- Purpose: keeps a switch cover shut while the switch is ON, yields to a screwdriver, and snaps back in when the cover is closed at ON.
- Datum: fixed end of its return spring, on the cover's inside face; x right, y up, z into the box.
- It slides along x in a channel 36 mm long inside, from x = 0, with 1.5 mm end walls. Each wall has a 3.2 mm slot at y = 0, open toward the cover and reaching z = 25.3 on the left, 27.3 on the right.
- Spring: 10 mm outside, 8.4 inside, 22 long at rest, axis at z = 22, 11 N to the right.
- At ON a steel finger stands at x = 58.5 to 61, its inner face at z = 14. A fixed plate begins at x = 62.
- Screwdriver opening in the cover: 11 mm, at (12, -18.5).
- A 100 N pull at the cover's top edge puts about 170 N on the hook.
- Yearly need: 1,500.

The hook needs a flat that slides on the cover and a blade that stands into the box. One fold in 2.5 mm S355 gives both; the blank is laser-cut and the piece powder coated.

The flat is 31 mm long in the 36 mm channel, so it travels 5 mm. At rest the bolt's tip is at x = 61.5, right across the finger and 0.5 mm short of the plate. Pushed back, it clears the finger by 2 mm. A 9 x 3.2 mm slot in the flat, under the cover's opening, takes the screwdriver.

The bolt is 10 mm deep. With 170 N acting 23 mm beyond the channel's wall, it sees 170 x 23 / 41.7 = 94 MPa. Its nose runs on 10 mm deeper and slopes 5 mm over 19.5 mm, so the finger pushes the hook back gently as the cover shuts. A 6 mm tang guides the spring from inside.

The part in OpenSCAD (millimetres):

```openscad
// Cover hook, drawn where it sits in the whole switch: x and y run as in the brief,
// but z runs out toward the cover. The brief's datum is at [146.5, 38, 220.5] here.

$fn = 96;

WIDTH = 432;
DEPTH = 222;
SHEET = 1.5;
PLATE = 2.5;
FRAME_T = 3;
DEFEAT_AT = [158.5, 19.5];
DEFEAT_SLOT = [9, 3.2];
BOX_X = WIDTH / 2 - 2 * SHEET;
RIM = DEPTH - SHEET;
HOOK_SPRING = [146.5, 38, 198.5];
HOOK_ROOM = 36;
HOOK_TRAVEL = 5;
RETURN_D = 10;
RETURN_L = 22;
TANG = 6;
WALL_GRIP = SHEET + FRAME_T;
FRAME_X = BOX_X - WALL_GRIP;
SLIDE_LIFT = 1;
SLIDE_X = FRAME_X - SLIDE_LIFT - PLATE;

eps = 0.01;

at = HOOK_SPRING;
tip = SLIDE_X + HOOK_TRAVEL - 2;
front = at.z + RETURN_D / 2;
rear = at.z - RETURN_D / 2;

function arc(c, r, from, to, n = 24) =
    [for (i = [0:n]) let (a = from + (to - from) * i / n) c + r * [cos(a), sin(a)]];

// Section of sheet bent once, from start along x, then down to end;
// both points lie on its middle line.
module strip(start, end, t) {
    r = t; // inside of the bend
    c = [end.x - t / 2 - r, start.y - t / 2 - r];
    polygon(concat(
        [[start.x, start.y + t / 2]],
        arc(c, r + t, 90, 0),
        [[end.x + t / 2, end.y], [end.x - t / 2, end.y]],
        arc(c, r, 0, 90),
        [[start.x, start.y - t / 2]]
    ));
}

module patch(x, y) {
    translate([x[0], y[0]])
        square([x[1] - x[0], y[1] - y[0]]);
}

module slot(length, width) {
    hull()
        for (s = [-1, 1])
            translate([s * (length - width) / 2, 0])
                circle(d = width);
}

module hook() {
    difference() {
        union() {
            translate([at.x + HOOK_TRAVEL, 0, 0])
                rotate([90, 0, 90])
                    linear_extrude(HOOK_ROOM - HOOK_TRAVEL)
                        strip([DEFEAT_AT.y - 9, RIM - PLATE / 2], [at.y, front + 1], PLATE);

            translate([0, at.y, 0])
                rotate([90, 0, 0])
                    linear_extrude(PLATE, center = true) {
                        patch([at.x + RETURN_L, at.x + HOOK_ROOM], [rear, front + 1 + eps]);
                        patch([at.x - 5, at.x + RETURN_L], [at.z - TANG / 2, at.z + TANG / 2]);
                        // bolt with its long lead-in
                        polygon([
                            [at.x + HOOK_ROOM, rear], [tip - 12, rear],
                            [tip - 8, rear - 10], [tip - 5, rear - 10],
                            [tip, front - 0.5], [tip, front],
                            [at.x + HOOK_ROOM, front]
                        ]);
                    }
        }

        translate([DEFEAT_AT.x, DEFEAT_AT.y, RIM - PLATE - eps])
            linear_extrude(PLATE + 2 * eps)
                rotate(90)
                    slot(DEFEAT_SLOT[0], DEFEAT_SLOT[1]);
    }
}

hook();
```
